A beam trolley's driven wheel: it carries the load and is turned by a pinion. Distances run from the side plate's inner face towards the beam's web, in mm.

- Weld beads stand up to 6 off the plate.
- Bearing 3207-2RS, 72 across, from 30 to 57, on a 44 collar. A dust cover (71 across, 1 flange, 50 dome, 9 high) and a DIN 472 72 x 2.5 ring follow it.
- Guide the beam's edge at 24.5. Its top slopes 1:6, rising to the web, whose face comes as near as 71.
- Pinion: 12 teeth, module 2.5, 20°, shift +0.3, tip 36.5. It always covers 3 to 23. Its centre is 87.1 from the wheel's and 32 lower. Ratio 4.75.
- An equal wheel turns 162 away. Midway between the two, at axle height, a drop lug 10 thick reaches from the plate to 63.

Worst load 14.7 kN, plus 2.45 kN sideways; dusty hall; 3,000 a year.

The ratio asks for 57 teeth, and I cut them into the guiding flange, so one piece is wheel and gear. The flange is 147.5 mm across, which leaves 14.5 mm to the next wheel and 2.25 mm to the lug between them. At 15 mm wide, from 8 to 23, it stays fully under the pinion.

C45 is forged, turned and hobbed, then hardened on the teeth and tread. The tread starts at 124 mm across and tapers 1:6 like the beam. It lies 6 mm below the tooth roots, so the hob runs out freely, and it keeps the pinion about 12 mm above the beam. The wheel is 58 mm wide and ends at 66, short of the web.

The bearing's outer ring turns under the load, so its seat is a tight 71.98 mm. It rests on a shoulder left by a 64 mm back bore, which clears the collar. The ring groove lies 1 mm beyond the bearing, leaving room for the cover's flange.

The part in FreeCAD (millimetres):

```python
"""Geared wheel. Z counts from its back face, 8 mm off the side plate's inner face, towards the web."""

from math import acos, cos, hypot, pi, radians, sin, sqrt, tan
import FreeCAD as App
import Part
from FreeCAD import Vector

PLATE_T = 20
BEAM_W, BEAM_PLAY, BEAM_SLOPE = 102, 3, 1 / 6
SLEEVE_L = 67
INNER_X = PLATE_T / 2 + SLEEVE_L
MODULE, PRESSURE_ANGLE, WHEEL_TEETH, BACKLASH, ROOT_R = 2.5, 20, 57, 0.2, 0.7
WHEEL_W, WHEEL_GAP = 58, 8
FLANGE_D, FLANGE_W = MODULE * (WHEEL_TEETH + 2), 15
TREAD_D, TREAD_R = 124, 3
TREAD_Z = INNER_X - WHEEL_GAP - (BEAM_W + BEAM_PLAY) / 2
NOSE_D = TREAD_D - 2 * BEAM_SLOPE * (WHEEL_W - TREAD_Z)
BEARING_D = 72
BEARING_W = 27
SEAT_Z = 22
BACK_BORE = 64
BORE_GROOVE_D = 75
BORE_GROOVE_W = 2.65
COVER_T = 1
COVER_Z = SEAT_Z + BEARING_W
BORE_GROOVE_Z = COVER_Z + COVER_T
RELIEF_W = 2.5
OUTER_TIGHT = 0.02
CHAMFER, BREAK = 1, 0.5


def spline(points):
    curve = Part.BSplineCurve()
    curve.interpolate(points)
    return curve


def tooth_gaps(teeth, width, shift=0):
    """The gaps of an involute gear that has a tooth on +x."""
    pitch_r, pressure = MODULE * teeth / 2, radians(PRESSURE_ANGLE)
    base_r, root_r, past_r = pitch_r * cos(pressure), pitch_r + MODULE * (shift - 1.25), pitch_r + MODULE * (shift + 1.1)
    half_tooth = (pi / 2 + 2 * shift * tan(pressure) - BACKLASH / MODULE) / teeth + tan(pressure) - pressure

    def flank(r, inset=0):
        roll = acos(min(1, base_r / r))
        angle = pi / teeth - half_tooth + tan(roll) - roll - inset / base_r
        return Vector(r * cos(angle), r * sin(angle), 0)

    # The root fillet touches the root circle and the flank
    center_r = root_r + ROOT_R
    center = flank(center_r, ROOT_R)
    start_r = hypot(base_r, sqrt(center_r**2 - base_r**2) - ROOT_R)
    upper = [flank(start_r + (past_r - start_r) * i / 5) for i in range(6)]
    lower = [Vector(p.x, -p.y, 0) for p in upper]
    root = center * (root_r / center_r)
    to_mid = (upper[0] + root) * 0.5 - center
    mid = center + to_mid * (ROOT_R / to_mid.Length)
    tip = Vector(past_r + 1, 0, 0)
    lower_root, lower_mid = Vector(root.x, -root.y, 0), Vector(mid.x, -mid.y, 0)

    outline = [
        spline(lower),
        Part.LineSegment(lower[-1], tip),
        Part.LineSegment(tip, upper[-1]),
        spline(upper[::-1]),
        Part.Arc(upper[0], mid, root),
        Part.Arc(root, Vector(root_r, 0, 0), lower_root),
        Part.Arc(lower_root, lower_mid, lower[0]),
    ]
    gap = Part.Face(Part.Wire([c.toShape() for c in outline])).extrude(Vector(0, 0, width))
    return [gap.rotated(Vector(0, 0, 0), Vector(0, 0, 1), (180 + 360 * i) / teeth) for i in range(teeth)]


def make_plain_wheel():
    bore_r, seat_r = BACK_BORE / 2, (BEARING_D - OUTER_TIGHT) / 2
    relief_r, groove_r = BEARING_D / 2 + BREAK, BORE_GROOVE_D / 2
    profile = [
        (bore_r + BREAK, 0),
        (FLANGE_D / 2 - CHAMFER, 0),
        (FLANGE_D / 2, CHAMFER),
        (FLANGE_D / 2, FLANGE_W),
        (TREAD_D / 2, TREAD_Z),
        (NOSE_D / 2, WHEEL_W),
        (seat_r + BREAK, WHEEL_W),
        (seat_r, WHEEL_W - BREAK),
        (seat_r, BORE_GROOVE_Z + BORE_GROOVE_W),
        (groove_r, BORE_GROOVE_Z + BORE_GROOVE_W),
        (groove_r, BORE_GROOVE_Z),
        (seat_r, BORE_GROOVE_Z),
        (seat_r, SEAT_Z + RELIEF_W),
        (relief_r, SEAT_Z + RELIEF_W),  # grinding relief
        (relief_r, SEAT_Z),
        (bore_r, SEAT_Z),
        (bore_r, BREAK),
    ]
    points = [Vector(r, 0, z) for r, z in profile]
    wheel = Part.Face(Part.makePolygon(points + points[:1])).revolve(Vector(0, 0, 0), Vector(0, 0, 1), 360)
    tread_edges = [
        e for e in wheel.Edges
        if isinstance(e.Curve, Part.Circle)
        and min(abs(e.Curve.Radius - TREAD_D / 2), abs(e.Curve.Radius - NOSE_D / 2)) < 0.01
    ]
    wheel = wheel.makeFillet(TREAD_R, tread_edges)
    # The seam goes to -x, where a tooth gap lies, so that it splits no tooth
    return wheel.rotated(Vector(0, 0, 0), Vector(0, 0, 1), 180)


result = make_plain_wheel().cut(tooth_gaps(WHEEL_TEETH, TREAD_Z))
Part.show(result)
```
